- Job: the upper skin of a hinged instrument lid, to which the other lid pieces are bonded.
- Datum: the hinge line, which lies in the plane of the top face, and its middle.
- Skirt: 5 mm thick along both sides and the front. Outside it is 438 mm wide, its front is 355 mm from the hinge line, and the front corners are R28.
- Back wall: 10 mm thick, its rear face 3 mm in front of the hinge line.
- Behind the hinge line a fixed panel follows, with a 1.5 mm seam centred on the line.
- Hinge knuckles: 6 mm across and 50 mm long, centred 160 mm to each side.
- Load: up to 115 N on any of four bonded pads, 36 × 20 mm, when somebody leans on the open lid.
- Solvent splashes; wiped daily. Painted after bonding.
- 200 a year, without moulds.

The other pieces are bonded to this one, so it should also line them up. I rout it from ABS plate, which takes solvent cement, and the paint keeps splashes off it.

The plate is 5 mm thick in the middle. Round the edge only a 3 mm lip remains, which lies on top of skirt and back wall, while the thicker part drops 2 mm between them and locates them. The joint then shows only as a line on the side, where it can be filled.

The top edge is rounded to 2 mm. The rear edge stops 0.75 mm short of the hinge line, half the seam. Two notches, 54 mm long, give the knuckles 0.3 mm of room round them and 2 mm at each end.

On a pad, 115 N makes 0.16 MPa across the bond, little for a solvent joint.

The model, in CadQuery:

```python
"""Lid top."""

import cadquery as cq

WALL_T = 10
LIP = 3
EDGE_R = 2
HINGE_X = 160
HINGE_L = 50
KNUCKLE = 6
SEAM = 1.5
LID_HALF, LID_L, LID_R, LID_TOP_T, SKIRT_T = 219, 355, 28, 5, 5
SIDES = (-1, 1)

NOTCH_L, NOTCH_R = HINGE_L + 4, 1.5


def hinge_notch():
    """Room for a knuckle, about the hinge line."""
    return (
        cq.Workplane("XY")
        .box(NOTCH_L, KNUCKLE + 0.6, LID_TOP_T, centered=(True, True, False))
        .edges("|Z")
        .fillet(NOTCH_R + 0.1)
        .translate((0, 0, -LID_TOP_T))
    )


def lid_plate(inset, rear, bottom, thickness):
    half, front, radius = LID_HALF - inset, inset - LID_L, LID_R - inset
    return (
        cq.Workplane("XY", origin=(0, front, bottom))
        .box(2 * half, rear - front, thickness, centered=(True, False, False))
        .edges("|Z")
        .edges("<Y")
        .fillet(radius)
    )


LID_INSIDE_Y = -KNUCKLE / 2 - WALL_T

top = lid_plate(0, -SEAM / 2, -LIP, LIP).faces(">Z").edges().fillet(EDGE_R)
top = top.union(lid_plate(SKIRT_T, LID_INSIDE_Y, -LID_TOP_T, LID_TOP_T - LIP))
for side in SIDES:
    top = top.cut(hinge_notch().translate((side * HINGE_X, 0, 0)))

result = top
```
